This part carries one rotor drive at the end of a toy quadcopter's arm. Datum: rotor axis, x outward along the arm, z = 0 at the arm's seam.

- Motor: 7 mm across, 20 mm long, at x = -11.2, top face at z = 1.5. Its pinion is 4.6 mm across.
- Gear on the rotor axis: 19.3 mm across, z = 3.5 to 5.9.
- Two bushes, 4.5 mm outside and 2.5 mm long, outer faces at z = 3.0 and -4.5.
- Arm: open end at x = -19, 11.2 mm wide inside, floor at z = -4.6. In it stand a 5.5 mm screw well at x = -24 and a 3.8 mm boss at x = -30.5, both up to z = -0.4. The upper shell clamps at z = 0.6, and ribs in its roof come down to z = 3.1. The motor's two leads, 0.6 mm thick, run into the arm at y = ±4.45, z = -1.2.
- A cover below is held at (-1, ±7.6), a guard at (10.5, 0); the cover's floor is at z = -6.1.
- Blades pass above z = 8.

Lift is 0.37 N, torque 4.5 mN m. The motor sheds 3 W at full throttle. 400,000 a year.

The gears run well only if motor and rotor keep their 11.2 mm, so one moulding holds both. ABS shrinks little and stays stiff around a warm motor; injection moulding forms all the seats at once.

The motor pushes up into a socket 7.5 mm deep. Six crush ribs at 6.91 mm grip it, so the roughly 1 mm wall isn't strained by the full diameter. The bushes sit in similar seats at both ends of a 6.6 mm tower, their centres 5 mm apart.

Above the deck, a well stands about 1.4 mm clear of the gear and ends at z = 7, under the blades. Its wall is 1 mm thick only above z = 6. Below that it is one with the pod's solid flank, up to 3.5 mm thick beside a 0.95 mm deck, and with the end toward the arm, which is just as thick, so it will show sink marks and slow the moulding. Before the mould is made, the flanks beside the motor and that end must be cored from below, as the nose is, to leave walls of about 1 mm; the spigot's cheeks stay whole across the end. Two slots and two 3.2 mm ducts pass air down to the motor.

Toward the arm runs a spigot: a 1 mm web between the two shells, with cheeks that straddle the screw well and stop the pod from turning. A sleeve drops over the boss. Three more bosses take the screws of cover and guard.

CAD program (FreeCAD, mm):

```python
"""Pod."""

import math
import FreeCAD as App
import Part
from FreeCAD import Vector

ROTOR_X, ROTOR_Y = 72, 75.5
ARM_LENGTH = math.hypot(ROTOR_X, ROTOR_Y)
WALL = 0.9
POD_WALL = 0.95
DRAFT, PIN_DRAFT = 1, 0.6
PLAY = 0.1  # between mouldings that nest
PILOT_D, CLEAR_D, BOSS_D, WELL_D = 1.35, 1.9, 3.8, 3.7
LEAD_IN = 0.3
POD_SEAM = -19
ARM_END = ARM_LENGTH + POD_SEAM - PLAY
ARM = [(18, 9.2, 6.4, 9.6), (40, 8.3, 5.6, 8.4), (68, 7, 4.5, 6.8), (95, 6.2, 3.7, 5.6)]
ARM_DEPTH = 5.5
ARM_FLOOR = WALL - ARM_DEPTH
ARM_FACET = (5, 6.25, 5.4)  # the ridge forks at the pod: length of the facet, and its height at each end
TIP_SCREW = ARM_LENGTH - 24
POD_SCREW = ARM_LENGTH - 30.5
MODULE = 0.4
PINION_TEETH = 9
GEAR_TEETH = 47
MOTOR_X = -MODULE * (PINION_TEETH + GEAR_TEETH) / 2
KITE = [(-12.2, 7.3), (0, 13.8, 32), (15.4, 3.1)]
GEAR_WELL = [(MOTOR_X, 4.3), (0, 11.1)]
POD_SIDE = [(0, 0), (1.8, -0.2), (5, -1.1), (6, -1.5)]  # height, growth of the outline
RIM_Z, RIM_W, RIM_NICK = 7, 1, 1
DECK_UNDER = 1.5
DECK_Z = DECK_UNDER + POD_WALL
DECK_SLOTS, DECK_SLOT_R, DECK_SLOT_W = (48, 312), 7, 3.6
DUCTS, DUCT_D = [(-5.6, 5.2), (-5.6, -5.2)], 3.2  # let the downwash reach the motor
SPIGOT_END, SPIGOT_TOP, WEB_UNDER, WEB_TOP, CHEEK, SLEEVE_H = -33.5, 3.1, -0.4, 0.6, 1.05, 1.5
CHEEK_Y = WELL_D / 2 + WALL + PLAY / 2
TOWER_D, TOWER_TOP, TOWER_BOTTOM, TOWER_BORE = 6.6, 2.8, -4.3, 3.6
SOCKET_D, SOCKET_BOTTOM, PINION_HOLE_D = 9.2, -6, 5.2
CRUSH_RIBS, CRUSH_R, CRUSH_GRIP, SEAT_PLAY = 6, 0.5, 0.09, 0.14  # in the seats of motor and bushes
COVER_SCREWS, GUARD_SCREW = [(-1, 7.6), (-1, -7.6)], (10.5, 0)
COVER_Z, COVER_WALL = -6.9, 0.8
COVER_FLOOR = COVER_Z + COVER_WALL
MOTOR_D = 7
BUSH_D = 4.5
BUSH_L = 2.5
BUSH_PROUD = 0.2


def eased(rows, count):
    """Rows at even steps of their first number, on curves that pass through the given rows and never overshoot them."""
    rates = [[(v - u) / (b[0] - a[0]) for u, v in zip(a, b)] for a, b in zip(rows, rows[1:])]
    slopes = [rates[0], *([2 * p * q / (p + q) if p * q > 0 else 0 for p, q in zip(a, b)] for a, b in zip(rates, rates[1:])), rates[-1]]
    out = []
    for i in range(count):
        at = rows[0][0] + (rows[-1][0] - rows[0][0]) * i / (count - 1)
        k = max(k for k in range(len(rows) - 1) if (at - rows[k][0]) / (rows[k + 1][0] - rows[k][0]) >= 0)
        h = rows[k + 1][0] - rows[k][0]
        t = (at - rows[k][0]) / h
        out.append([(1 + 2 * t) * (1 - t) ** 2 * a + t * (1 - t) ** 2 * h * p + t * t * (3 - 2 * t) * b + t * t * (t - 1) * h * q
                    for a, b, p, q in zip(rows[k], rows[k + 1], slopes[k], slopes[k + 1])])
    return out


def prism(points, along):
    """A flat polygon, extruded."""
    return Part.Face(Part.makePolygon([*points, points[0]])).extrude(along)


def bezier(points):
    curve = Part.BezierCurve()
    curve.setPoles(points)
    return curve.toShape()


def arm(start, end):
    """The ridged roof of one arm along x, above the seam."""
    sections = []
    for at, w, eaves, ridge in eased(ARM, 8):
        roof = [(w, 0), (w - 0.25, eaves - 1.1), (w - 1.7, eaves), (w / 2 - 0.6, (eaves + ridge) / 2 + 0.15), (0, ridge)]
        points = [Vector(at, -y, z) for y, z in roof] + [Vector(at, y, z) for y, z in roof[-2::-1]]
        curves = [bezier(points[i:i + 3]) for i in range(0, len(points) - 1, 2)]
        sections.append(Part.Wire([*curves, Part.makeLine(points[-1], points[0])]))
    body = Part.makeLoft(sections, True, False, False, 8)
    length, high, low = ARM_FACET
    facet = [(x, low + (ARM_END - x) * (high - low) / length) for x in (end, start)]
    room = prism([Vector(x, -20, z) for x, z in [(start, -1), (end, -1), *facet]], Vector(0, 40, 0))
    return body.common(room)


def arm_half_width(at):
    return next(a[1] + (b[1] - a[1]) * (at - a[0]) / (b[0] - a[0]) for a, b in zip(ARM, ARM[1:]) if at <= b[0])


def post(d, z0, z1, draft=DRAFT):
    """A round boss or core from z0, where it is d across, widening to its root at z1."""
    h = abs(z1 - z0)
    r = d / 2 + h * math.tan(math.radians(draft))
    base, axis = Vector(0, 0, z0), Vector(0, 0, z1 - z0)
    return Part.makeCone(d / 2, r, h, base, axis) if draft else Part.makeCylinder(r, h, base, axis)


def pilot(z0, z1, draft=0):
    """The cored hole of a tapping screw, with its lead-in, from its mouth at z0."""
    mouth = Part.makeCone(PILOT_D / 2 + LEAD_IN, PILOT_D / 2, LEAD_IN, Vector(0, 0, z0), Vector(0, 0, z1 - z0))
    return post(PILOT_D, z0, z1, -draft).fuse(mouth).removeSplitter()


def box(x, y, z):
    """A block between the two values given for each axis."""
    return Part.makeBox(*(abs(b - a) for a, b in (x, y, z)), Vector(min(x), min(y), min(z)))


def belt(circles, grow=0, z=0):
    """The outline round circles on the x axis: each flank touches two of them, and is straight or an arc."""
    turns = [math.pi]
    for (x0, r0, *bow), (x1, r1, *_) in zip(circles, circles[1:]):
        if bow:
            a, b, span = bow[0] - r0, bow[0] - r1, x1 - x0
            along = (a * a - b * b + span * span) / (2 * span)
            turns += [math.acos(-along / a), math.acos((span - along) / b)]
        else:
            turns += [math.acos((r0 - r1) / (x1 - x0))] * 2

    def on(x, r, turn, y=0):
        return Vector(x + (r + grow) * math.cos(turn), y + (r + grow) * math.sin(turn), z)

    def arc(x, r, t0, t1, y=0):
        return Part.Arc(*(on(x, r, t, y) for t in (t0, (t0 + t1) / 2, t1))).toShape()

    flanks = []
    for s in (1, -1):
        edges = []
        for k, (x, r, *bow) in enumerate(circles[:-1]):
            t0, t1, t2 = (s * turn for turn in turns[2 * k:2 * k + 3])
            if k:
                edges.append(arc(x, r, t0, t1))
            if bow:
                edges.append(arc(x - (bow[0] - r) * math.cos(t1), bow[0], t1, t2, (r - bow[0]) * math.sin(t1)))
            else:
                edges.append(Part.makeLine(on(x, r, t1), on(*circles[k + 1][:2], t2)))
        flanks.append(edges)
    first = arc(*circles[0][:2], turns[1], 2 * math.pi - turns[1])
    last = arc(*circles[-1][:2], turns[-1], -turns[-1])
    return Part.Wire([*flanks[0], last, *flanks[1][::-1], first])


def tiers(circles, levels):
    """A body through belt outlines, one at each (height, growth)."""
    return Part.makeLoft([belt(circles, grow, z) for z, grow in levels], True, True)


def ribbed_seat(d, mouth, floor):
    """The room for a pressed part: a drafted bore with a lead-in, and straight crush ribs that grip the part without straining the wall."""
    up = Vector(0, 0, 1)
    room = post(d + SEAT_PLAY, floor, mouth, DRAFT / 2).rotated(Vector(), up, 30)
    rib = Part.makeCylinder(CRUSH_R, abs(mouth - floor), Vector((d - CRUSH_GRIP) / 2 + CRUSH_R, 0, min(mouth, floor)))
    room = room.cut([rib.rotated(Vector(), up, 30 + i * 360 / CRUSH_RIBS) for i in range(CRUSH_RIBS)])
    lead = Part.makeCone(d / 2 + 0.2, d / 2 - 0.1, 2 * LEAD_IN, Vector(0, 0, mouth), Vector(0, 0, floor - mouth))
    return room.fuse(lead).removeSplitter()


def spigot():
    """The pod's spigot. Its sleeve goes over a boss of the lower shell, and its cheeks straddle the screw well, which clocks it."""
    lean = math.tan(math.radians(DRAFT))
    cheeks = []
    for top, end in ((SPIGOT_TOP, POD_SEAM + 1), (DECK_UNDER, MOTOR_X - MOTOR_D / 4)):
        side = [(lean * top, top), (0, 0), (-lean * (ARM_FLOOR + LEAD_IN), ARM_FLOOR + LEAD_IN)]
        foot = side[-1][0] + LEAD_IN / 2
        outline = [*((CHEEK_Y + y, z) for y, z in side), (CHEEK_Y + foot, ARM_FLOOR), (CHEEK_Y + CHEEK - foot, ARM_FLOOR),
                   *((CHEEK_Y + CHEEK - y, z) for y, z in side[::-1])]
        for s in (1, -1):
            cheeks.append(prism([Vector(SPIGOT_END, s * y, z) for y, z in outline], Vector(end - SPIGOT_END, 0, 0)))
    edge = [(x, arm_half_width(ARM_LENGTH + x) - WALL - PLAY) for x in (SPIGOT_END, POD_SEAM + 1.5)]
    web = prism([Vector(x, y, WEB_UNDER) for x, y in [*((x, -y) for x, y in edge), *edge[::-1]]],
                Vector(0, 0, WEB_TOP - WEB_UNDER))
    pod_screw, tip_screw = Vector(POD_SCREW - ARM_LENGTH, 0, 0), Vector(TIP_SCREW - ARM_LENGTH, 0, 0)
    sleeve = post(2 * CHEEK_Y + 2 * PLAY, WEB_UNDER - SLEEVE_H, WEB_UNDER, 0).translated(pod_screw)
    body = web.multiFuse([*cheeks, sleeve]).removeSplitter()
    body = body.cut(post(BOSS_D + PLAY, WEB_UNDER, WEB_UNDER - SLEEVE_H, 2 * DRAFT).translated(pod_screw))
    for spot in (pod_screw, tip_screw):
        body = body.cut(post(CLEAR_D, WEB_UNDER, WEB_TOP, 0).translated(spot))
    return body.removeSplitter()


def deck_hollow():
    """The room between the gear well and the tip of the pod."""
    up = Vector(0, 0, 3)
    hollow = Part.Face(belt(KITE, -POD_WALL - 1.1, DECK_UNDER)).extrude(up)
    hollow = hollow.cut(Part.Face(belt(GEAR_WELL, RIM_W + 0.4, DECK_UNDER)).extrude(up))
    hollow = hollow.common(box((GUARD_SCREW[0], 30), (-20, 20), (DECK_UNDER - 1, DECK_UNDER + 4))).removeSplitter()
    # the upright edges at the two ends, on the side of the gear well
    ends = [e for e in hollow.Edges if abs(e.CenterOfMass.x - GUARD_SCREW[0]) < 1e-4 and e.Length > 2]
    return hollow.makeFillet(0.6, sorted(ends, key=lambda e: abs(e.CenterOfMass.y))[:2])


def deck_slot(angle):
    """An arched slot through the deck, with round ends."""
    def at(r, turn, ahead=0):
        c, s = math.cos(math.radians(turn)), math.sin(math.radians(turn))
        return Vector(r * c - ahead * s, r * s + ahead * c, DECK_UNDER)

    w = DECK_SLOT_W / 2
    inner, outer = DECK_SLOT_R - w, DECK_SLOT_R + w
    a, b = angle - 12, angle + 12
    arcs = [
        Part.Arc(at(outer, a), at(outer, angle), at(outer, b)),
        Part.Arc(at(outer, b), at(DECK_SLOT_R, b, w), at(inner, b)),
        Part.Arc(at(inner, b), at(inner, angle), at(inner, a)),
        Part.Arc(at(inner, a), at(DECK_SLOT_R, a, -w), at(outer, a)),
    ]
    return Part.Face(Part.Wire([arc.toShape() for arc in arcs])).extrude(Vector(0, 0, POD_WALL))


def make_pod():
    pod = tiers(KITE, POD_SIDE)
    pod = pod.fuse(tiers(GEAR_WELL, [(POD_SIDE[-1][0] - 0.5, RIM_W + 0.03), (RIM_Z - 0.3, RIM_W), (RIM_Z, RIM_W - 0.3)]))
    pod = pod.fuse(arm(ARM_END - 1, ARM_END + 6).translated(Vector(-ARM_LENGTH, 0, 0)))
    pod = pod.cut(box((POD_SEAM - 10, POD_SEAM), (-20, 20), (-1, 10))).removeSplitter()
    pod = pod.cut(tiers(GEAR_WELL, [(DECK_Z, -0.1), (RIM_Z + 1, 0.05)]))
    pod = pod.cut(box((GEAR_WELL[-1][1] - 1, GEAR_WELL[-1][1] + RIM_W + 1), (-RIM_NICK / 2, RIM_NICK / 2), (POD_SIDE[-1][0] + 0.2, RIM_Z)))
    # the underside, its spigot, tower
    under = tiers(KITE, [(-1, -POD_WALL + 0.1), (DECK_UNDER, -POD_WALL - 0.2)])
    pod = pod.cut(under.common(box((POD_SEAM + 2, 20), (-20, 20), (-1, 5))))
    pod = pod.cut(deck_hollow())
    for angle in DECK_SLOTS:  # cooling slots under the gear
        pod = pod.cut(deck_slot(angle))
    for x, y in DUCTS:
        pod = pod.cut(Part.makeCylinder(DUCT_D / 2, POD_WALL, Vector(x, y, DECK_UNDER)))
    pod = pod.removeSplitter()

    motor = Vector(MOTOR_X, 0, 0)
    web_bottom = TOWER_BOTTOM + 1
    half = POD_WALL / 2
    web_foot = half - (DECK_UNDER - web_bottom) * math.tan(math.radians(DRAFT / 2))
    web = prism([Vector(MOTOR_X, y, z) for y, z in
                 [(-web_foot, web_bottom), (web_foot, web_bottom), (half, DECK_UNDER), (-half, DECK_UNDER)]],
                Vector(-MOTOR_X, 0, 0))
    screws = [Vector(x, y, 0) for x, y in [*COVER_SCREWS, GUARD_SCREW]]
    pod = pod.multiFuse([
        spigot(),
        post(TOWER_D, TOWER_BOTTOM, DECK_UNDER),
        post(TOWER_D, TOWER_TOP, DECK_Z),
        post(SOCKET_D, SOCKET_BOTTOM, DECK_UNDER).translated(motor),
        web,
        *(post(BOSS_D - 0.2, COVER_FLOOR, DECK_UNDER).translated(spot) for spot in screws),
    ]).removeSplitter()
    for spot in screws:
        pod = pod.cut(pilot(COVER_FLOOR, 0, PIN_DRAFT).translated(spot))
    grip = BUSH_L - BUSH_PROUD
    pod = pod.cut(ribbed_seat(BUSH_D, TOWER_BOTTOM, TOWER_BOTTOM + grip))
    pod = pod.cut(ribbed_seat(BUSH_D, TOWER_TOP, TOWER_TOP - grip))
    pod = pod.cut(post(TOWER_BORE, TOWER_TOP - grip, TOWER_BOTTOM + grip))
    pod = pod.cut(ribbed_seat(MOTOR_D, SOCKET_BOTTOM, DECK_UNDER).translated(motor))
    pod = pod.cut(post(PINION_HOLE_D, DECK_UNDER, DECK_Z, 0).translated(motor))
    return pod.removeSplitter()


result = make_pod()
Part.show(result)
```
